Motor electronics in a sealed plastic boat give off 24 W. This piece carries that heat from their mounting plate down to the water, and holds the plate up. One per boat, 150 a year.

Datum: centre of the piece in plan, x across, y fore and aft.
- Below: the keel's inside, flat for 83 mm across. A window in it, 40 x 104 mm, wets the underside. Six M5 blind rivet nuts, stainless and closed at the inner end so that no water follows their screws, at x ±30, y -62, 0 and 62 hold the piece down; they need 7 mm holes and grip 0.5 to 3 mm.
- Above: a flat plate, 216 x 144 mm, with M4 screws at x ±32, y ±64. Screw heads, 5.7 mm across, stand out under it at x ±20, y -55.
- The plate must be at least 55 mm above the keel's inside, to clear raised parts of the bottom.
- Fresh or salt water. At most 20 K may be lost on the way through this piece.

A solid block would conduct better than it needs to and weigh over 2 kg. A sawn length of square box section, 80 x 80 x 3 mm in 6063-T6, does the job with its two upright walls. Over 144 mm of length they offer 864 mm², so 24 W over 80 mm costs 24 x 0.08 / (200 x 0.000864) = 11 K. The 20 mm from each wall in to the window adds about 3 K.

The 80 mm width fits the keel's 83 mm flat, and the same height lifts the plate well clear of the bottom. Round the window a land 20 mm wide remains for sealing, with the six 7 mm holes in it. The 3 mm wall is the most that the rivet nuts grip.

The top has four M4 threads for the plate and two 8 mm holes that swallow the screw heads, so the plate lies flat. Anodising protects the wetted face only while it is whole. In salt water the stainless nuts and their screws drive pitting at any scratch, and a pit through the 3 mm wall lets water into the boat. So the face is rinsed with fresh water after each trip in salt water and looked at through the window, and the piece is changed once a pit is 1 mm deep.

CAD program (FreeCAD, mm):

```python
"""Keel cooler."""

import FreeCAD as App
import Part
from FreeCAD import Vector

COOLER_W = 80
COOLER_WALL = 3
KEEL_SCREWS = [(x, y) for x in (-30, 30) for y in (-62, 0, 62)]
RIVET_HOLE = 7
TRAY_L = 144
COOLER_SCREWS, HEAD_HOLE = [(x, y) for x in (-32, 32) for y in (-64, 64)], 8
CONVERTER = (52, 26, 20, 40, [(0, -55)], {"in": (-16, -7)})
SIDES = (-1, 1)


def unit_holes(*units):
    """The screw holes of bought units on their plate: two along each one's longer side."""
    return [(x + s * span / 2 * (w > l), y + s * span / 2 * (w <= l)) for w, l, h, span, places, sockets in units for x, y in places for s in SIDES]


outer = Part.makeBox(COOLER_W, TRAY_L, COOLER_W, Vector(-COOLER_W / 2, -TRAY_L / 2, -COOLER_W))
inner_w = COOLER_W - 2 * COOLER_WALL
inner = Part.makeBox(inner_w, TRAY_L, inner_w, Vector(-inner_w / 2, -TRAY_L / 2, -COOLER_W + COOLER_WALL))
cooler = outer.cut(inner)

holes = []
for x, y in COOLER_SCREWS:  # M4
    holes.append(Part.makeCylinder(4 / 2, COOLER_WALL, Vector(x, y, -COOLER_WALL)))
for x, y in unit_holes(CONVERTER):  # room for the heads of the converter's screws
    holes.append(Part.makeCylinder(HEAD_HOLE / 2, COOLER_WALL, Vector(x, y, -COOLER_WALL)))
for x, y in KEEL_SCREWS:
    holes.append(Part.makeCylinder(RIVET_HOLE / 2, COOLER_WALL, Vector(x, y, -COOLER_W)))
cooler = cooler.cut(holes)

result = cooler
Part.show(result)
```
